Along each side of an underwater vehicle's pressure hull runs a strip that ties the two end caps together and holds the hull down in its frame. Design the strip; the yearly need is two. Lengths are from the hull's middle.
- Caps: 12 mm plates with mid-planes at ±342 mm. Each has a flat edge 30 mm high with two M5 threads, 7.5 mm above and below its middle.
- The hull tube is sawn, so each cap may sit 0.5 mm off along the length.
- Hold-down brackets bolt on at ±277 mm, mid-height, one M5 each.
- Frame arms stand 9 mm outside the caps' flats, and the strip must slide down past them.
- The hull's lift in water pushes the strip up through the caps, and each bracket holds it down with about 28 N.
- Pool and lake water.

Nothing here needs more than a straight bar with holes, so it is 30 x 5 mm 6061-T6 flat bar, sawn to 702 mm, drilled and anodised.

The 30 mm height matches the caps' flats and leaves 4.5 mm of metal outside each pair of holes. The 5 mm thickness leaves 4 mm to the frame arms as the hull goes down. The bar runs 3 mm past each cap's outer face.

All six holes are 6 mm for M5 screws. That gives 0.5 mm of play each way, which takes up the tube's sawn length without slotting.

Strength isn't the limit. 28 N at a bracket, 65 mm from the cap screws, makes 1,820 N·mm on edge, and 744 mm³ of section turns that into about 2.4 MPa. The bar is the same end for end and face for face, so one piece serves both sides.

The part in CadQuery (millimetres):

```python
"""Hull rail."""

import cadquery as cq

SIDES = (-1, 1)  # port and starboard, or bow and stern
CLEAT_GAUGE = 19
SHIM_T = 2
TUBE_L = 644
FLANGE_LIP = 14
CAP_T = 12
CAP_X = TUBE_L / 2 + FLANGE_LIP
RAIL_H, RAIL_T, RAIL_OVER, RAIL_SCREW, RAIL_HOLE = 30, 5, 3, 7.5, 6  # wide holes take up the sawn length of the tube
SADDLE_X = 298

RAIL_L = 2 * (CAP_X + CAP_T + RAIL_OVER)
RAIL_CAP_HOLES = [(a * (CAP_X + CAP_T / 2), b * RAIL_SCREW) for a in SIDES for b in SIDES]
RAIL_CLEAT_X = SADDLE_X - SHIM_T
RAIL_CLEAT_HOLES = [(a * (RAIL_CLEAT_X - CLEAT_GAUGE), 0) for a in SIDES]


def make_hull_rail():
    return (
        cq.Workplane("XY")
        .box(RAIL_L, RAIL_H, RAIL_T)
        .faces(">Z")
        .workplane(origin=(0, 0, 0))
        .pushPoints(RAIL_CAP_HOLES + RAIL_CLEAT_HOLES)
        .hole(RAIL_HOLE)
    )


result = make_hull_rail()
```
